Wall of a mining truck's cab on the side of the engine hood; 60 a year.

- Datum: lower rear corner, forward and up.
- Outline set by floor, front and roof: front edge upright at 1,480 to 638 up, then raked to 1,260 at the roof, 1,580 up.
- Posts 120 wide start at 8 and 970 forward. They carry the roll-over load.
- The hood's top lies 968 up. This side needs the cab's second exit, at least 650 x 470 clear.
- The exit's pane sits in a rubber section for a wall of 8, which takes 18 off each side of the opening.
- The driver needs a view past the front post.
- Junction box: two M6 screws at 452 and 668 forward, 238 up; leads midway between them.
- A hose sleeve of 30 passes at 1,240 forward, 248 up.
- Heat and noise from the engine.

The posts take the roll-over load, so this wall only has to close, stiffen and carry glass. The window rubber asks for 8 mm, and S355 in that thickness welds to posts and floor and holds M6 threads without nuts.

The exit comes first. It has to lie above the hood and between the posts: I cut 710 x 530, from 220 to 930 forward and 998 to 1,528 up. With the rubber still in place 674 x 494 stays clear. The sill is 30 above the hood, so a driver climbs straight out on to it. Corners of radius 75 let the rubber follow.

A quarter window fills the space between front post and windscreen. Its front edge runs parallel to the rake, 70 inside it.

The box gets two tapped holes and a 40 opening for its leads; the sleeve gets 40, with a rubber grommet of 30 bore. Outline, windows and holes are laser cut in one setting, and only the tapping follows.

The grommet guards the steering hoses in the sleeve. A plain hole of 32 would leave 1 all round, and they would chafe on the bare cut edge as the cab moves on its mounts.

At 63 kg/m² the steel holds noise back, but 8 mm at 50 W/mK resists heat by only 0.00016 m²K/W. So the inside gets a flame-retardant foam lining of 20, glued on between the posts and ahead of the front one once the cab is welded and painted, and cut out round the exit's rubber, quarter window, console, box and hose; at 0.04 W/mK it adds 0.5 m²K/W.

The model, in OpenSCAD, shows the wall without grommet and lining:

```openscad
// Cab inner side, in the truck's coordinates: x to the right, y forward, z up.
//
// The brief's datum lies at y = 7140, z = 1312; the face toward the driver is at x = -558 and takes the foam lining.

$fn = 96;

DECK_Z = 2280;
CAB_X = [-1690, -550];
CAB_Y = [7140, 8620];
CAB_FLOOR = 1312;
CAB_TOP = 2900;
CAB_WAIST = 1950;
CAB_RAKE = 220;
CAB_T = 8;
DOOR_Y = [7330, 8080];
DOOR_Z = [1370, 2740];
ESCAPE_WINDOW = [7360, 8070, DECK_Z + 30, 2840];  // second exit, over the hood; ISO 2867 asks for 650 x 470
PILOT_D = 30;  // the steering wheel's four pilot hoses in their sleeve, and their way out of the cab
PILOT_WAY = [8380, 1560];

JUNCTION_BOX_AT = [7700, 1550];
JUNCTION_BOX_HOLES = [[-108, 0], [108, 0]];
JUNCTION_BOX_THREAD = 6;
JUNCTION_BOX_LEAD = 40;

CAB_ROOF_Z = CAB_TOP - CAB_T;
CAB_FRONT = [[CAB_Y[1], CAB_FLOOR], [CAB_Y[1], CAB_WAIST], [CAB_Y[1] - CAB_RAKE, CAB_ROOF_Z - 4]];
DOOR_WINDOW = [DOOR_Y[0] + 70, DOOR_Y[1] - 70, 2000, DOOR_Z[1] - 60];

// y of the line through a and b, points (y, z), at height z
function on_line(a, b, z) = a[0] + (b[0] - a[0]) * (z - a[1]) / (b[1] - a[1]);

// Extrudes a profile of (y, z) to the right from x.
module side(x, t) {
    translate([x, 0, 0])
        rotate([90, 0, 90])
            linear_extrude(t)
                children();
}

module rounded(r) {
    offset(r = r) offset(delta = -r) children();
}

module drill(places, d) {
    for (p = places)
        translate(p) circle(d = d);
}

module quarter_window() {
    rear = DOOR_Y[1] + 160;
    front = [for (z = [DOOR_WINDOW[2], DOOR_WINDOW[3]]) [on_line(CAB_FRONT[1], CAB_FRONT[2], z) - 70, z]];
    rounded(30)
        polygon([[rear, front[0][1]], front[0], front[1], [rear, front[1][1]]]);
}

module escape_outline() {
    rounded(75)
        translate([ESCAPE_WINDOW[0], ESCAPE_WINDOW[2]])
            square([ESCAPE_WINDOW[1] - ESCAPE_WINDOW[0], ESCAPE_WINDOW[3] - ESCAPE_WINDOW[2]]);
}

module cab_side() {
    difference() {
        polygon([
            [CAB_Y[0], CAB_FLOOR],
            CAB_FRONT[0],
            CAB_FRONT[1],
            [CAB_FRONT[2][0], CAB_ROOF_Z],
            [CAB_Y[0], CAB_ROOF_Z]
        ]);
        quarter_window();
    }
}

// Tapped holes and a cable hole
module junction_box_holes() {
    translate(JUNCTION_BOX_AT) {
        drill(JUNCTION_BOX_HOLES, JUNCTION_BOX_THREAD);
        circle(d = JUNCTION_BOX_LEAD);
    }
}

side(CAB_X[1] - CAB_T, CAB_T)
    difference() {
        cab_side();
        escape_outline();
        junction_box_holes();
        drill([PILOT_WAY], PILOT_D + 10);  // a rubber grommet fills the 5 round the sleeve
    }
```
